- One sheet of the stator core in a small brushless servo motor. The stack is 32 mm long; 96,000 sheets a year.
- Outside: an aluminium housing with a 62.00 mm bore, put on at 180 °C. It must still grip at 120 °C.
- A 3 mm radial pin in the housing ends 30.0 mm from the axis, at the top. It sets the stack's angle and keys it.
- Inside: an eight-pole magnet rotor, 38.3 mm across, turning at up to 4,000 rpm.
- Twelve coils, one per tooth, each of 63 turns of 0.475 mm wire over a 0.2 mm liner. The winding needle works from the bore and needs a 1.8 mm lane.
- Each tooth carries a peak flux of 0.243 mWb over the full stack.

The flux sets the iron. A 4.6 mm tooth over 32 mm runs at 0.243 mWb / (4.6 × 32 mm²) = 1.65 T. The yoke carries up to 0.58 of a tooth's flux, so its 2.54 mm runs at about 1.7 T, near saturation.

At 96,000 a year the sheet is stamped, from 0.5 mm M400-50A; the field alternates at only 267 Hz.

The outside is 62.08 mm. Aluminium outgrows steel by about 0.07 mm between 20 and 120 °C, so 0.08 mm of interference just keeps its grip. At 180 °C the housing bore has grown by over 0.2 mm and drops on freely.

The bore is 39.2 mm, which leaves 0.45 mm to the rotor. Slot mouths are 2 mm wide for the needle. Each slot has about 64 mm², of which 126 wires fill 35 % with copper.

The pin's notch is 3.1 mm wide with its floor at 29.9 mm. It lies behind a tooth, where there is iron below it instead of a slot.

The part in build123d (millimetres):

```python
"""Stator lamination."""

from build123d import *

SQUARE = 70
HALF = SQUARE / 2
LEAD = 0.5  # the notch is drawn this far out past the rim
SHEET = 0.5
TEETH, STATOR_SEAT_D, STATOR_BORE, YOKE_D = 12, 62, 39.2, 57
SHRINK = 0.08  # the housing goes on at 180 C, and still grips at 120 C
KEY_PIN = (3, 5)
NOTCH_PLAY = 0.1
TOOTH_W, SHOE_D, SLOT_MOUTH = 4.6, 41.6, 2
TOOTH_ANGLES = [k * 360 / TEETH for k in range(TEETH)]
SLOT_ANGLES = [a + 180 / TEETH for a in TOOTH_ANGLES]
STATOR_D = STATOR_SEAT_D + SHRINK


def winding_slot(inset=0):
    """The room between two teeth, about +x, less inset all round."""
    with BuildSketch() as slot:
        Circle(YOKE_D / 2 - inset)
        Circle(SHOE_D / 2 + inset, mode=Mode.SUBTRACT)
        for side in (-1, 1):
            with Locations(Rot(0, 0, side * 180 / TEETH) * Pos(0, side * (SQUARE - TOOTH_W / 2 - inset))):
                Rectangle(2 * SQUARE, 2 * SQUARE, mode=Mode.SUBTRACT)
        fillet(slot.vertices(), 0.5 - inset)
    return slot.sketch


def slot_mouth():
    with BuildSketch() as mouth:
        with Locations((SHOE_D / 2, 0)):
            Rectangle(2 * (SHOE_D - STATOR_BORE), SLOT_MOUTH)
    return mouth.sketch


def key_notch():
    floor = HALF - KEY_PIN[1] - NOTCH_PLAY
    with BuildSketch() as notch:
        with Locations((0, floor)):
            RectangleRounded(KEY_PIN[0] + NOTCH_PLAY, STATOR_D / 2 + LEAD - floor, 0.2, align=(Align.CENTER, Align.MIN))
    return notch.sketch


with BuildPart() as lamination:
    with BuildSketch():
        Circle(STATOR_D / 2)
        Circle(STATOR_BORE / 2, mode=Mode.SUBTRACT)
        with PolarLocations(0, TEETH, start_angle=SLOT_ANGLES[0]):
            add(winding_slot(), mode=Mode.SUBTRACT)
            add(slot_mouth(), mode=Mode.SUBTRACT)
        add(key_notch(), mode=Mode.SUBTRACT)
    extrude(amount=SHEET)

result = lamination.part
```
